A toy drone's camera sits in a small head that the user tilts from level to straight down, and this is the front shell of that head. Take the tilt axis as origin, x aft: bracket faces stand at y ±7.8, each with a bore of 3.7 mm, 3.7 deep, a seat for a rubber friction ring of 3.5 mm bore and 1 mm cord, and a half-round recess of 3.65 mm radius, 1.2 deep, on its forward side; a back cover closes the head at x 1.9, held by two 1 × 4 mm tapping screws whose heads seat 1 mm behind that joint; and a trim frame of 11.6 × 9.6 mm is glued to the front. The camera module is 6 × 6 × 2.5 mm with a barrel 4.2 mm in diameter and 1.9 long. The body leaves 8.6 mm above the axis and 7.4 mm behind it; 200,000 a year.

The shell has to hold the lens straight and carry its own pivots. ABS, moulded with the parting through the tilt axis, forms both axles without slides.

- The head is 15.2 mm wide, 0.2 mm clear of each bracket, and 12.6 mm high.
- Axles 3.5 mm in diameter run 3.5 mm into the brackets, where the rings grip them.
- A quarter collar of 3.5 mm radius on each side enters the half-round recess. The 90° left over is the travel, with a stop at both ends.
- Four ribs hold the module with 0.03 mm of play a side, so the picture stays level. A 4.3 mm hole takes the barrel.
- Two bosses at y ±5.3 take the back cover's screws.
- The raised front rim, round a shallow recess, is the land for the trim frame.

CAD program (CadQuery, mm):

```python
"""Camera shell."""

from math import radians, tan
import cadquery as cq

WALL = 1.05
RIB = 1.05
DRAFT = 1.0
PILOT_D = 0.95
BOSS_D = 3.1
SMALL_PILOT_D = 0.8
HEAD_W, HEAD_H, HEAD_R = 15.2, 12.6, 2.6
HEAD_NOSE = -7.7
HEAD_FRONT = -7.1
HEAD_BROW = -4.8
HEAD_SEAM = 1.9
BEZEL_W = 11.6
BEZEL_H = 9.6
BEZEL_R = 2.1
BEZEL_BAND = 0.9
LENS_D = 4.2
LENS_RIM_D = 5.4
AXLE_D = 3.5
AXLE_END = 11.3
COLLAR_R, COLLAR_T = 3.5, 1.0  # the tilt's stop: a quarter collar in a half-round recess
SENSOR_W, SENSOR_X, HEAD_SCREW_Y = 6.0, -3.6, 5.3
SENSOR_RIB_Y, SENSOR_PLAY, SENSOR_GRIP = 2.3, 0.03, 1.4  # four ribs hold the module level within 0.7 degrees
CHEEK_Y = 7.8

HEAD_PLAN = (HEAD_W, HEAD_H, HEAD_R)
BEZEL_PLAN = (BEZEL_W, BEZEL_H, BEZEL_R)
HEAD_SCREWS = [(-HEAD_SCREW_Y, 0), (HEAD_SCREW_Y, 0)]


def lean(height, taper=DRAFT):
    return abs(height) * tan(radians(taper))


def sketch(plan, inset=0.0, x=0.0):
    """A rounded rectangle (width, height, radius), moved inward by inset, at height x."""
    w, h, r = plan
    outline = cq.Sketch().rect(w - 2 * inset, h - 2 * inset).vertices().fillet(r - inset).reset()
    return outline.moved(cq.Location((0, 0, x)))


def bore(y, d, x0, x1, mouth):
    """A hole along x that opens at x0, where mouth is its lead-in chamfer."""
    way = 1 if x1 > x0 else -1
    return (
        cq.Workplane("XY", origin=(0, y, 0))
        .polyline([(x0, 0), (x0, d / 2 + mouth), (x0 + way * mouth, d / 2), (x1, d / 2), (x1, 0)])
        .close()
        .revolve(360, (0, 0, 0), (1, 0, 0))
    )


def head_room(inset):
    return (
        cq.Workplane("YZ")
        .placeSketch(
            sketch(BEZEL_PLAN, inset - 0.7, HEAD_FRONT + inset),
            sketch(HEAD_PLAN, inset + 0.12, HEAD_BROW + 0.3 * inset),
            sketch(HEAD_PLAN, inset + 0.03, HEAD_SEAM),
        )
        .loft(ruled=True)
    )


# screw bosses, each with a web to the side wall
depth = HEAD_SEAM - HEAD_FRONT
boss_d = BOSS_D - PILOT_D + SMALL_PILOT_D + 2 * lean(depth, 0.6)
bosses = (
    cq.Workplane("YZ", origin=(HEAD_FRONT, 0, 0))
    .pushPoints(HEAD_SCREWS)
    .circle(boss_d / 2)
    .extrude(depth, taper=0.6)
    .pushPoints([(1.5 * y, z) for y, z in HEAD_SCREWS])
    .rect(HEAD_SCREW_Y, 2.2)
    .extrude(depth, taper=0.6)
)
for y, _ in HEAD_SCREWS:
    bosses = bosses.cut(bore(y, SMALL_PILOT_D, HEAD_SEAM, HEAD_FRONT + 3 * WALL, 0.2))

# sensor ribs
seat, side = SENSOR_X - 1, SENSOR_W / 2 + SENSOR_PLAY
rib = [
    (HEAD_FRONT, 1.5),
    (seat, 1.5),
    (seat, side),
    (seat + SENSOR_GRIP - 0.3, side),
    (seat + SENSOR_GRIP, side + 0.3),
    (seat + SENSOR_GRIP, HEAD_H / 2),
    (HEAD_FRONT, HEAD_H / 2),
]
for way in (-1, 1):
    for y in (-SENSOR_RIB_Y, SENSOR_RIB_Y):
        bosses = bosses.union(
            cq.Workplane("XZ", origin=(0, y, 0))
            .polyline([(x, way * z) for x, z in rib])
            .close()
            .extrude(RIB / 2, both=True)
        )
bosses = bosses.intersect(head_room(WALL / 2))

# hollow head with its recessed bezel
shell = (
    cq.Workplane("YZ")
    .placeSketch(
        sketch(BEZEL_PLAN, -0.15, HEAD_NOSE),
        sketch(HEAD_PLAN, 0.08, HEAD_BROW),
        sketch(HEAD_PLAN, 0, 0),
        sketch(HEAD_PLAN, 0.03, HEAD_SEAM),
    )
    .loft(ruled=True)
)
bezel = (
    cq.Workplane("YZ", origin=(HEAD_NOSE, 0, 0))
    .placeSketch(sketch(BEZEL_PLAN, BEZEL_BAND))
    .extrude(HEAD_FRONT - HEAD_NOSE, taper=5)
)
shell = shell.cut(bezel).cut(head_room(WALL)).union(bosses)

# lens barrel
barrel = (
    cq.Workplane("YZ", origin=(HEAD_FRONT + WALL, 0, 0))
    .circle((LENS_D + 2.2) / 2)
    .extrude(seat - HEAD_FRONT - WALL, taper=DRAFT)
)
shell = shell.union(barrel).cut(bore(0, LENS_D + 0.1, HEAD_FRONT, seat, (LENS_RIM_D - LENS_D) / 2))

# tilt axles with their quarter collars
root = HEAD_W / 2 - 0.5
axle = (
    cq.Workplane("XZ", origin=(0, root, 0))
    .circle(AXLE_D / 2)
    .extrude(-(AXLE_END - root))
    .faces(">Y")
    .chamfer(0.3)
)
collar = (
    cq.Workplane("XZ", origin=(0, root, 0))
    .moveTo(0, 0)
    .lineTo(0, COLLAR_R)
    .threePointArc((-COLLAR_R * 0.5**0.5, COLLAR_R * 0.5**0.5), (-COLLAR_R, 0))
    .close()
    .extrude(-(CHEEK_Y + COLLAR_T - root))
)
for pivot in (axle, collar):
    shell = shell.union(pivot).union(pivot.mirror("XZ"))

result = shell
```
